The sawn end of a slotted aluminium base plate, 350 mm long and 32 mm thick, needs a cover that hands can brush against and that leaves the slots open, so that nuts can be slid in. Measured along the end from the plate's outer edge, slots open above and below at 25, 75 and so on to 325 mm. Each has an 8.4 mm mouth, is 20 mm wide inside and 10.5 mm deep; one more opens in the outer edge itself. At mid-thickness a round 4 mm port runs in behind each slot position, and a hollow cell lies midway between each two. At 350 mm a second plate with its own cover follows. The cover may stand out by 4 mm, is used indoors, and must fit either end of the plate. The shop needs 400 a year and can pay for one simple tool.

Four hundred identical flat pieces a year suit a small two-plate mould, and ABS keeps its length in room air. The cap is 3 mm thick and 349.9 mm long, so two caps meet without pushing each other off.

Notches 23 mm wide and 11.5 mm deep clear every slot. Four pegs, 8 mm long, enter the ports at 25, 125, 225 and 325 mm. They taper by 0.5° for release. Four sharp ribs on each measure 4.4 mm across and are crushed in the 4 mm port, so that the cap holds without screws or glue. The pegs' bodies are 3.8 mm thick at the root, so that only the ribs touch the port. A body of 4.06 mm would stay thicker than the port for the 3.4 mm next to the cap, and the solid peg would bind there before the cap is home.

The outline and pegs are symmetrical about mid-thickness, so one cap fits both ends when turned over. The sprue stands on the inner face at 200 mm, where a hollow cell takes its 8 mm stub. The visible face has no gate mark. Its edges are rounded by 0.5 mm, round the notches too, since hands brush against them and square ones would scratch.

CAD program (CadQuery, mm):

```python
"""Edge cap."""

import math
import cadquery as cq

PLATE_L = 700
PLATE_T = 32
PLATE_R = 1.5
HALF_L, SLOT_PITCH, SLOTS = PLATE_L / 2, 50, 7
PLATE_PORT = 4
CAP_T, CAP_PEG = 3, 8
SPRUE_Y, SPRUE_D, SPRUE_DRAFT = 4 * SLOT_PITCH, 3, 1  # an edge cap is gated on its inner face, and the sprue's stub stands free in a cell of the plate
CRUSH = 0.2  # the caps' pegs hold by ribs that are squashed by this much
PEG_DRAFT = 0.5  # the moulded pegs taper, their ribs stay straight
PEG_PLAY = 0.2  # a peg's body is thinner than its port by this much at the root, so that only the ribs touch
CAP_ROUND = 0.5  # hands brush against the outer face's edges


def crush_rib(bore, length):
    """A sharp rib on a peg that points along -x; its end slopes."""
    r = bore / 2
    rib = (
        cq.Workplane("ZY")
        .polyline([(r - 0.2, -0.35), (r + CRUSH, 0), (r - 0.2, 0.35)])
        .close()
        .extrude(length)
    )
    slope = (
        cq.Workplane("XZ")
        .polyline([(-length, r), (-length, r + 1), (3 - length, r + 1)])
        .close()
        .extrude(1, both=True)
    )
    return rib.cut(slope)


def ribbed_peg(bore, draft, bevel=0.6):
    r, slope = (bore - PEG_PLAY) / 2, math.tan(math.radians(draft))
    straight = CAP_PEG - bevel
    peg = (
        cq.Workplane("XY")
        .polyline([
            (0, 0),
            (0, r),
            (-straight, r - straight * slope),
            (-CAP_PEG, r - CAP_PEG * slope - bevel),
            (-CAP_PEG, 0),
        ])
        .close()
        .revolve(360, (0, 0, 0), (1, 0, 0))
    )
    rib = crush_rib(bore, CAP_PEG - 1)
    for turn in range(45, 360, 90):
        peg = peg.union(rib.rotate((0, 0, 0), (1, 0, 0), turn))
    return peg


SLOT_Y = [SLOT_PITCH * (k + 0.5) for k in range(SLOTS)]


def make_edge_cap(sprue_l=CAP_PEG):
    """Lies in y and z like the plate's section; its pegs point to -x, and its sprue is cut off level with them."""
    top = PLATE_T / 2
    notch = (
        cq.Workplane("YZ")
        .polyline([(11.5, 1), (11.5, -4.5), (4.5, -11.5), (-4.5, -11.5), (-11.5, -4.5), (-11.5, 1)])
        .close()
        .extrude(CAP_T)
    )
    cap = (
        cq.Workplane("YZ")
        .center((HALF_L - 0.1) / 2, 0)
        .rect(HALF_L - 0.1, PLATE_T)
        .extrude(CAP_T)
        .edges("|X")
        .fillet(PLATE_R)
        .cut(notch.rotate((0, 0, 0), (1, 0, 0), 90))
    )
    for y in SLOT_Y:
        cap = cap.cut(notch.translate((0, y, top)))
        cap = cap.cut(notch.rotate((0, 0, 0), (1, 0, 0), 180).translate((0, y, -top)))
    cap = cap.faces(">X").edges().fillet(CAP_ROUND)

    peg = ribbed_peg(PLATE_PORT, PEG_DRAFT)
    for y in SLOT_Y[::2]:
        cap = cap.union(peg.translate((0, y, 0)))

    sprue = cq.Solid.makeCone(
        SPRUE_D / 2,
        SPRUE_D / 2 - sprue_l * math.tan(math.radians(SPRUE_DRAFT)),
        sprue_l,
        cq.Vector(0, SPRUE_Y, 0),
        cq.Vector(-1, 0, 0),
    )
    return cap.union(cq.Workplane(obj=sprue))


result = make_edge_cap()
```
